- A glowing band in the slit across each end of a mobile robot, which shows its state to people nearby.
- Slit: heights 180 to 222 above the floor. Above it, a cover hangs some 50 mm in front of the band's plane and hides what is behind.
- Light source: an LED strip 176 long, 6 wide and 2.5 thick, centred, its lit side down at height 224.
- Flat steel backing, 276 long, heights 185 to 221.
- Two M6 thumb screws with 24 mm heads pass through at height 203, 103 either side of the middle, and clamp the band to the steel. At the rear the band is also glued to the steel, as the two come off together.
- Temperature may change by 30 K.
- 200 a year; both ends alike.

The light source is out of sight above the slit, so the band must carry light down as well as show it. Acrylic carries it from a lit edge, but a plain clear sheet lets it out at the far edge and its face stays dark. The sheet must therefore be an edge-lighting grade, whose fine particles scatter the light out through the face. Laser cutting leaves the lit edge clear. The sheet is 6 mm thick, the width of the LED strip.

The visible part is 276 x 40 mm, 1 mm clear of the slit above and below. Over the middle 176 mm it rises a further 3 mm, to height 224, where the strip lies on its edge behind the cover. The ends stay low, and there the 24 mm screw heads fit on the band's height.

Acrylic grows more than steel: over the 206 mm between screws about 0.4 mm for 30 K. The 7.5 mm holes leave 0.75 mm round each M6 screw, so it does not press on them and crack at the holes. At the rear, glue goes on the middle 40 mm only, which leaves both ends free to grow. It is a 3 mm bead along the steel's lower edge: the sheet loses light to the steel wherever glue joins them, and higher up that would darken the band below it.

The model, in CadQuery:

```python
"""End light band. x runs across, y up from the screws' height (203 above the floor), z outward from the steel."""

import cadquery as cq

SLIT_BOTTOM = 180
SLIT_TOP = 222
LIGHT_THICK = 6
END_LIGHT_HALF = 138
END_STRIP_HALF = 88
KNOB_X = 103
KNOB_Z = 203

band = (
    cq.Workplane("XY")
    .moveTo(-END_LIGHT_HALF, SLIT_BOTTOM + 1 - KNOB_Z)
    .lineTo(END_LIGHT_HALF, SLIT_BOTTOM + 1 - KNOB_Z)
    .lineTo(END_LIGHT_HALF, SLIT_TOP - 1 - KNOB_Z)
    .lineTo(END_STRIP_HALF, SLIT_TOP - 1 - KNOB_Z)
    .lineTo(END_STRIP_HALF, SLIT_TOP + 2 - KNOB_Z)
    .lineTo(-END_STRIP_HALF, SLIT_TOP + 2 - KNOB_Z)
    .lineTo(-END_STRIP_HALF, SLIT_TOP - 1 - KNOB_Z)
    .lineTo(-END_LIGHT_HALF, SLIT_TOP - 1 - KNOB_Z)
    .close()
    .pushPoints([(-KNOB_X, 0), (KNOB_X, 0)])
    .circle(7.5 / 2)
    .extrude(LIGHT_THICK)
)

result = band
```
